Design the edge piece for a washable coarse filter, 508 mm square. Four equal pieces frame the foam, so 12,000 are needed a year.

The foam is 506 x 506 x 10 mm and has to come out for renewal. Three 4 mm aluminium wires, 505 mm long, run under it from one edge to the opposite one and stop the fan's suction from pulling it down.

The panel lies on a flat seat that supports at least the outer 9.5 mm of its underside. At two opposite edges, lips hang over it 15.5 mm above the seat and lap it by about 5 mm at rest. A leaf spring presses on the outside of one edge, 7 mm above the seat, with up to 16 N near mid-length.

The filter is washed every few months and works in air of 5 to 40 °C. People lift it out by hand.

The foam has to be held at its rim but still come out, so the edge is an open channel facing inward. The same section runs the whole length, which suits an extrusion in 6063. It doesn't rust when washed. The ends are mitred for welding into a square.

The channel is 14 mm high, which leaves 1.5 mm under the lips. Its flanges are 10 mm wide and the walls 1 mm, so the foam is tucked in by 9 mm. The lips then bear on metal and not on foam.

Between the flanges there are 12 mm. Wire and foam together need 14 mm, so the foam is squeezed by 2 mm over each wire and stays put, yet it can be pulled out by hand.

The spring bends the edge sideways. As a free beam with all 16 N in the middle, it sees 16 x 508 / 4 = 2,030 N·mm. With a section modulus of 48 mm³ that is 42 MPa, well within the alloy's strength.

The model, in CadQuery:

```python
"""Prefilter edge."""

import cadquery as cq

PRE, EDGE_H, EDGE_W, EDGE_T = 508, 14, 10, 1  # 20 x 20 in panel


def edge_section():
    return [(0, 0), (EDGE_W, 0), (EDGE_W, EDGE_T), (EDGE_T, EDGE_T), (EDGE_T, EDGE_H - EDGE_T),
            (EDGE_W, EDGE_H - EDGE_T), (EDGE_W, EDGE_H), (0, EDGE_H)]


length = PRE

# plan view with both ends mitred at 45 degrees
mitre = (
    cq.Workplane("XY")
    .polyline([(-length / 2, 0), (length / 2, 0),
               (length / 2 - EDGE_W, EDGE_W), (-length / 2 + EDGE_W, EDGE_W)])
    .close()
    .extrude(EDGE_H)
)

rail = (
    cq.Workplane("YZ")
    .polyline(edge_section())
    .close()
    .extrude(length, both=True)
    .intersect(mitre)
)

result = rail
```
